- Open half of a robot's wheel gearbox. Datum: axle centre on the sill's outer face; y up, z outward; mm.
- The 12 mm axle is fixed. The sill has M4 holes at x ±56, and its top is at y 11.3.
- Motor behind the case at (0, 101): boss 13, two M3 threads 25 apart, at any angle.
- Fixed 5 mm pins at (-15.25, 73.8), from z 2, and (11.5, 46.1), from z 6.5.
- Gears, tip radius and underside: first wheel on the first pin, 26.5 at z 5.5; second on the second pin, 32.6 at z 13; output gear on the axle, 39.6 at z 21, with a hub 22 across down to z 13. The wheels on the pins have 0.5 spigots below them. Play is 0.4.
- A lid closes it at z 28, with 2.9 tapping screws at (±22, -38.6), (±44.2, 63) and (±27, 105).
- Stall torque at the wheel: 6 N m. The floor is at y -99.
- Ten a year; greased, indoors.

Four shaft centres have to be true inside an awkward outline. At ten a year a mould is out, so the case is printed in PA12 powder, and the seats of axle, pins and motor are reamed in one jig. The print gives the shape and the reamer the gear centres.

The second wheel sets the width. It reaches 44.1 mm from the centreline, and the inner wall stands at 46. Walls are 2.5 mm and the floor 3 mm. The round lower end has a radius of 48.5 mm and clears the ground by 50.

Ears 5 mm thick take the stall torque as 6 / 0.112 = 54 N at each M4 bolt. Crossed ribs carry the axle boss, which ends 0.4 mm below the output gear's hub.

The first pin sits only 2.6 mm deep, so a 1.5 mm boss backs its seat from behind, well above the sill. The motor's screws lie square to the line towards the first wheel. On that line, one head would pass just 0.1 mm under the wheel.

CAD program (CadQuery, mm):

```python
"""Gear case."""

from math import acos, atan2, cos, degrees, hypot, radians, sin
import cadquery as cq

CLEAR = {2.2: 2.7, 2.9: 3.4, 3: 3.4, 4: 4.5, 5: 5.5, 6: 6.6}  # clearance holes
AXLE_HOLE = 12.1
PLAY = 0.4
STAGES = [(0.8, 13, 65, 0.4), (1, 13, 64, 0.4), (1.25, 14, 62, 0.3)]
CENTRES = [m * (a + b) / 2 for m, a, b, _ in STAGES]
MOTOR_UP, SECOND_LEAN = 101, 14
MOTOR_AT = (0, MOTOR_UP)
SECOND_AT = (CENTRES[2] * sin(radians(SECOND_LEAN)), CENTRES[2] * cos(radians(SECOND_LEAN)))
SPAN = hypot(SECOND_AT[0], MOTOR_UP - SECOND_AT[1])
FIRST_WAY = atan2(MOTOR_UP - SECOND_AT[1], -SECOND_AT[0]) + acos((CENTRES[1] ** 2 + SPAN ** 2 - CENTRES[0] ** 2) / (2 * CENTRES[1] * SPAN))
FIRST_AT = (SECOND_AT[0] + CENTRES[1] * cos(FIRST_WAY), SECOND_AT[1] + CENTRES[1] * sin(FIRST_WAY))
MOTOR_TURN = degrees(atan2(FIRST_AT[1] - MOTOR_UP, FIRST_AT[0])) + 90  # its screws stand clear of the first wheel
GEAR_Z = (5.5, 13, 21)
SPIGOT_PROUD = 0.5
PIN_BORE = 5.05
PIN_Z = (2, 6.5)
CASE_SEATS = [z - SPIGOT_PROUD - PLAY for z in GEAR_Z[:2]]  # faces of the pins' bosses
OUTPUT_HUB_D, OUTPUT_HUB_L = 22, 8
EDGE = 0.3  # lead-in at the mouths of the pin bores
CASE_R, CASE_SHOULDER, CASE_TOP, CASE_CORNER = 48.5, 85, (20, 129), 20
CASE_H = 28
CASE_WALL = 2.5
CASE_FLOOR = 3
CASE_SCREWS = [(s * x, y) for x, y in ((22, -38.6), (44.2, 63)) for s in (-1, 1)]
COVER_SCREWS = [(s * 27, MOTOR_UP + 4) for s in (-1, 1)]
MOUNT_SCREW, MOUNT_W, MOUNT_T = 56, 16, 5  # an ear either side of the axle, bolted from outside
BOSS_D = 7.6
PIN_BOSS_D = 11
PILOT = {2.2: 1.7, 2.9: 2.3}  # pilot holes of tapping screws
MOTOR_SCREW = 12.5
MOTOR_PILOT = 13.1
BOTH = (-1, 1)


def rod(d, z0, z1, *spots):
    """Upright cylinders from z0 to z1, on the axis or at the given spots."""
    return cq.Workplane(origin=(0, 0, z0)).pushPoints(spots or [(0, 0)]).circle(d / 2).extrude(z1 - z0)


def block(x0, x1, y0, y1, z0, z1):
    return cq.Workplane().box(x1 - x0, y1 - y0, z1 - z0, centered=False).translate((x0, y0, z0))


def funnel(d, z, way, spot=(0, 0), size=0.5):
    """A lead-in at the mouth of a bore that opens at z toward way (1 or -1)."""
    cone = cq.Solid.makeCone(d / 2 + size, d / 2, size, cq.Vector(*spot, z), cq.Vector(0, 0, -way))
    return cq.Workplane(obj=cone)


MOTOR_SCREWS = [(s * MOTOR_SCREW * cos(radians(MOTOR_TURN)), MOTOR_UP + s * MOTOR_SCREW * sin(radians(MOTOR_TURN))) for s in BOTH]
MOUNT_SCREWS = [(s * MOUNT_SCREW, 0) for s in BOTH]
SHAFTS = (FIRST_AT, SECOND_AT)
AXLE_BOSS = GEAR_Z[2] - OUTPUT_HUB_L - PLAY


def case_body(inset=0):
    x, y = CASE_TOP
    outline = (
        cq.Workplane()
        .moveTo(CASE_R, 0)
        .lineTo(CASE_R, CASE_SHOULDER)
        .lineTo(x, y)
        .lineTo(-x, y)
        .lineTo(-CASE_R, CASE_SHOULDER)
        .lineTo(-CASE_R, 0)
        .threePointArc((0, -CASE_R), (CASE_R, 0))
        .close()
    )
    if inset:
        outline = outline.offset2D(-inset)
    return (
        outline.extrude(CASE_H)
        .edges("|Z")
        .filter(lambda e: e.Center().y > CASE_SHOULDER / 2)
        .fillet(CASE_CORNER - inset)
    )


case = (
    case_body()
    .faces("<Z").edges().fillet(1.5)
    .union(cq.Workplane().slot2D(2 * MOUNT_SCREW + MOUNT_W, MOUNT_W).extrude(MOUNT_T))
    .cut(case_body(CASE_WALL).translate((0, 0, CASE_FLOOR)))
    .union(rod(BOSS_D, CASE_FLOOR, CASE_H, *CASE_SCREWS, *COVER_SCREWS))
    .cut(rod(PILOT[2.9], CASE_H - 11, CASE_H, *CASE_SCREWS, *COVER_SCREWS))
    .union(block(-CASE_R + 1, CASE_R - 1, -1.25, 1.25, CASE_FLOOR, AXLE_BOSS - 2))  # ribs carry the axle boss
    .union(block(-1.25, 1.25, -CASE_R + 1, SECOND_AT[1] - 8, CASE_FLOOR, AXLE_BOSS - 2))
    .union(rod(OUTPUT_HUB_D, CASE_FLOOR, AXLE_BOSS))
    .cut(rod(AXLE_HOLE, 0, AXLE_BOSS))
    .cut(funnel(AXLE_HOLE, 0, -1, size=0.8))
    .cut(rod(CLEAR[4], 0, MOUNT_T, *MOUNT_SCREWS))
)
for k, spot in enumerate(SHAFTS):
    seat = CASE_SEATS[k]
    case = (
        case.union(rod(PIN_BOSS_D, CASE_FLOOR, seat, spot))
        .cut(rod(PIN_BORE, PIN_Z[k], seat, spot))
        .cut(funnel(PIN_BORE, seat, 1, spot, size=EDGE))
    )
case = (
    case.union(rod(PIN_BOSS_D, -1.5, 0, FIRST_AT))  # backs the first pin's seat
    .cut(rod(MOTOR_PILOT, 0, CASE_FLOOR, MOTOR_AT))
    .cut(funnel(MOTOR_PILOT, 0, -1, MOTOR_AT))
    .cut(rod(CLEAR[3], 0, CASE_FLOOR, *MOTOR_SCREWS))
)

result = case
```
